Each gear reducer needs a plate for its type, ratio and serial number, which the packing line marks on it. It goes on a painted flat, 38 x 26 mm, on the back of the casting. Cooling fins stand up to 7 mm high around the flat. Oil lies behind the wall, so nothing may be drilled or screwed into it.

The plate carries no load. It sees rain, dust and a wall at up to 75 °C, and hands brush past it during service. We use 20,000 a year.

With no holes allowed in the wall, the plate is glued, so it needs a plain flat back and no holes of its own. I blank it from 0.5 mm strip of 1050-H14 aluminium, which does not rust in the rain and is soft enough to mark easily.

At 36 x 24 mm it leaves 1 mm all round on the flat, so it can be placed by hand without riding up on the fins. The corners have a 2 mm radius: sharp ones would catch hands and start to peel.

The model, in CadQuery:

```python
"""Nameplate."""

import cadquery as cq

PLATE_SIZE = (36, 24, 0.5)
PLATE_CORNER = 2

result = (
    cq.Workplane("XY")
    .box(*PLATE_SIZE, centered=(True, True, False))
    .edges("|Z")
    .fillet(PLATE_CORNER)
)
```
